A spinning disc under the drone's spray head breaks crop spray into fine drops and throws them out sideways. It turns at 14,000 rpm.

The datum is the motor shaft's shoulder, Ø8, facing down. Below it the shaft is Ø6 with two flats 5 mm apart, 7.8 mm long, with an M3 thread in its end for a screw and a Ø9 washer. The fixed shroud's rim lies in the same plane as the shoulder, with an inner radius of 35.2 mm and an outer one of 37.2 mm. Liquid drips from a tube at 31 mm radius, 8 mm above that plane. Below and outside the rim there is free air.

Motor torque is 0.05 N m. Pesticides and liquid fertiliser wet it all day, and users take it off to clean it. We fit 40,000 a year.

Speed and chemicals set the material. At Ø82 the rim runs at 60 m/s; the stress from spinning is only a few MPa, which acetal carries easily. It also resists fertiliser and lets dirt rinse off. Moulding forms all the small teeth in one shot.

The disc is a 2 mm plate. Twenty-four low ribs, from 14 to 34 mm radius, catch the liquid that lands at 31 mm and bring it up to speed. Twenty-four teeth stand near the edge, each opposite a gap between two ribs, so liquid leaving a gap meets a tooth and is split.

The teeth start at 37.75 mm, outside the shroud, and end 1.5 mm below its rim.

A Ø12 hub, 8 mm high, reaches the shaft's shoulder. Its bore has matching flats with 0.1 mm of play, so torque doesn't depend on the screw. The shaft ends 0.2 mm short of the underside, so the washer clamps the disc.

The part in FreeCAD (millimetres):

```python
"""Atomizer disc. z points up along the shaft's axis; the shaft's shoulder is at z = -236, the disc's underside at z = -244."""

import math
import FreeCAD as App
import Part
from FreeCAD import Vector

SPRAY_DISC_Z = -244
UP = Vector(0, 0, 1)


def rect(w, h, x, z0, z1, draft):
    """A block on a w by h rectangle centred at x; draft narrows it toward z1."""
    inset = (z1 - z0) * math.tan(math.radians(draft))
    wires = []
    for z, d in ((z0, 0), (z1, inset)):
        a, b = w / 2 - d, h / 2 - d
        wires.append(Part.makePolygon([
            Vector(x - a, -b, z),
            Vector(x + a, -b, z),
            Vector(x + a, b, z),
            Vector(x - a, b, z),
            Vector(x - a, -b, z),
        ]))
    return Part.makeLoft(wires, True, True)


def disc(d, z0, z1, draft):
    """A round disc of diameter d at z0; draft narrows it toward z1."""
    inset = (z1 - z0) * math.tan(math.radians(draft))
    return Part.makeCone(d / 2, d / 2 - inset, z1 - z0, Vector(0, 0, z0))


def around(solid, count, start=0):
    return [solid.rotated(Vector(0, 0, 0), UP, start + 360 * k / count) for k in range(count)]


def flatted(d, across, z):
    """A shaft's section with two flats."""
    r, y = d / 2, across / 2
    x = math.sqrt(r**2 - y**2)
    edges = [
        Part.LineSegment(Vector(-x, -y, z), Vector(x, -y, z)).toShape(),
        Part.Arc(Vector(x, -y, z), Vector(r, 0, z), Vector(x, y, z)).toShape(),
        Part.LineSegment(Vector(x, y, z), Vector(-x, y, z)).toShape(),
        Part.Arc(Vector(-x, y, z), Vector(-r, 0, z), Vector(-x, -y, z)).toShape(),
    ]
    return Part.Face(Part.Wire(edges))


z = SPRAY_DISC_Z
p = disc(82, z, z + 2, 2)
hub = disc(12, z + 1, z + 8, 1)
ribs = around(rect(20, 1.2, 24, z + 1, z + 4, 2), 24)
pins = around(rect(2.5, 2, 39, z + 1, z + 6.5, 2), 24, 7.5)
p = p.multiFuse([hub] + ribs + pins).removeSplitter()
p = p.cut(flatted(6.1, 5.1, z).extrude(UP * 8))

result = p
Part.show(result)
```
